We need the two uprights that hold the rear wall of a small sweeper's front body; 200 a year. Measure from the top of the level cross tube, 40 mm wide, on which they stand, and from the vehicle's middle. Post centres are 400 mm to each side. The 2 mm steel wall leans back 6° and lies flat on the posts' rear faces. A 40 mm square head bar runs between the posts with its centre 853 mm up, and must meet them over its full depth. The body skin passes 482 mm from the middle.

When a docking container jams, each post takes 600 N forward, 85 mm above its foot. Road shocks on the container pull 1.13 kN upward on each, 22 mm behind the wall's front face. Seals keep rain off the posts, but not damp air.

The post has flat neighbours on three sides, so I take square tube: 40 x 40 x 3 in S235. It matches the cross tube below and the head bar above, gives the wall a flat seat and leaves 62 mm to the skin.

Strength is no issue. The jam gives 600 N x 85 mm = 51 N m, and the upward pull 1,130 N x 42 mm = 47 N m. Even added they put about 20 MPa on a section of 4.8 cm³.

The foot is sawn at 6°, so the leaning post stands flat on the level tube and can be welded all round, but for a drain notch. The top stays square. Along the slope the head bar's upper edge lies at 853/cos 6° + 20 = 878 mm, so I cut the post 880 long. It needs two saw cuts and that notch; powder coat follows once the frame is welded.

The top is open and the foot stands on a closed tube, so without the notch wash water from before the coating, and later condensation from the damp air, would stand inside on bare steel. The notch is 8 mm wide and 8 mm high, in the middle of the front wall and open at the foot; a hole higher up would leave a puddle below it. The weld stops on either side of the notch. There the section falls to about 4.1 cm³ and the stress rises to 24 MPa, which is still low.

The part in build123d (millimetres):

```python
"""Rear post. Its z axis runs up the slope from the middle of the foot, not upright; x points forward."""

import math
from build123d import *

LEAN = 6
TUBE = 40
TUBE_WALL = 3
TUBE_R = 5
REAR_POST_L = 880
NOTCH = 8  # width and height of the drain
CUT = Mode.SUBTRACT


def sin(angle):
    return math.sin(math.radians(angle))


def cos(angle):
    return math.cos(math.radians(angle))


def tan(angle):
    return math.tan(math.radians(angle))


def sawn(z0, z1, mitre):
    """Keeps what lies between a mitred start and a square end."""
    if mitre:
        split(bisect_by=Plane((0, 0, z0), z_dir=(-sin(mitre), 0, cos(mitre))))
    else:
        split(bisect_by=Plane.XY.offset(z0))
    split(bisect_by=Plane.XY.offset(z1), keep=Keep.BOTTOM)


def tube(z0, z1, w=TUBE, h=TUBE, wall=TUBE_WALL, mitre=0):
    with BuildSketch(Plane.XY.offset(z0 - 20)) as section:
        RectangleRounded(w, h, TUBE_R)
        RectangleRounded(w - 2 * wall, h - 2 * wall, TUBE_R - wall, mode=CUT)
    extrude(section.sketch, z1 - z0 + 40)
    sawn(z0, z1, mitre)


with BuildPart() as part:
    tube(0, REAR_POST_L, mitre=-LEAN)
    with Locations((TUBE / 2, 0, -TUBE / 2 * tan(LEAN))):  # the foot of the front wall
        Box(TUBE, NOTCH, 2 * NOTCH, mode=CUT)  # drains the post; the weld stops on either side

result = part.part
```
